A gripper's push rod leaves its dry body through seals into the sea, down to 500 m, and works with up to 500 N, pushing or pulling. The datum is the back face of the clevis on its outer end, with the rod drawn in; the rod moves 13.5 mm outward from there. The clevis has an 8 mm socket, 5 mm deep, crossed 2.6 mm ahead of the datum by two 2.5 mm pins, 2.2 mm either side of the axis. Behind the datum come a wiper, an 8 mm plain bush from 7.5 to 17.5 mm, and two O-rings in grooves from 20 to 26.5 mm, which close to about 7.4 mm when empty. A drive nut with a 6.5 mm bore begins at 46 mm, and a 3 mm pin crosses it at 51 mm, parallel to the clevis's two. The rod is put in from the sea side, through seals already fitted. 2,400 a year are made.

Sea water and sliding seals call for stainless 316, turned and then ground to 7.96 mm, which leaves 0.04 mm of play in the bush. The rod is 61 mm long, from the clevis socket's floor to 5 mm past the nut's pin.

Its inner end goes through the O-rings first, and the edge of a cross hole would cut them. So that end is a neck of 6.46 mm: it fits the nut's bore and passes the 7.4 mm rings without touching. A 3 mm long cone then opens the rings gently.

The cone ends 42.5 mm behind the datum. With the rod fully out that becomes 29 mm, still 2.5 mm short of the inner ring's groove, so the seals always run on the full diameter.

The neck at its pin hole is the weakest section: about 14 mm², so 500/14 = 36 MPa. Two pins at the clevis also keep it from turning on the rod.

The model, in CadQuery:

```python
"""Rod. It lies along z, which points outward; the datum, the clevis's back face, is at z = 302."""

import cadquery as cq

ROD_AT, ROD_D, ROD_PLAY, KEY_AT, KEY_D = (246, 307), 8, 0.04, 251, 3
ROD_NECK, NECK_AT = 6.5, (256.5, 259.5)  # the neck goes first through the seals, which its cross hole doesn't touch
DOWEL_X = 2.2
DOWEL_AT = 304.6
DOWEL_D = 2.5


def rod_profile():
    (a, b), r, neck = ROD_AT, (ROD_D - ROD_PLAY) / 2, (ROD_NECK - ROD_PLAY) / 2
    return [(neck - 0.4, a), (neck, a + 0.4), (neck, NECK_AT[0]), (r, NECK_AT[1]), (r, b - 0.6), (r - 0.3, b)]


key_hole = cq.Workplane("XZ").center(0, KEY_AT).circle(KEY_D / 2).extrude(ROD_D, both=True)
dowel_holes = (
    cq.Workplane("XZ")
    .pushPoints([(s * DOWEL_X, DOWEL_AT) for s in (1, -1)])
    .circle(DOWEL_D / 2)
    .extrude(ROD_D, both=True)
)

rod = (
    cq.Workplane("XZ")
    .polyline([(0, ROD_AT[0]), *rod_profile(), (0, ROD_AT[1])])
    .close()
    .revolve(360, (0, 0), (0, 1))
    .cut(key_hole)
    .cut(dowel_holes)
)

result = rod
```
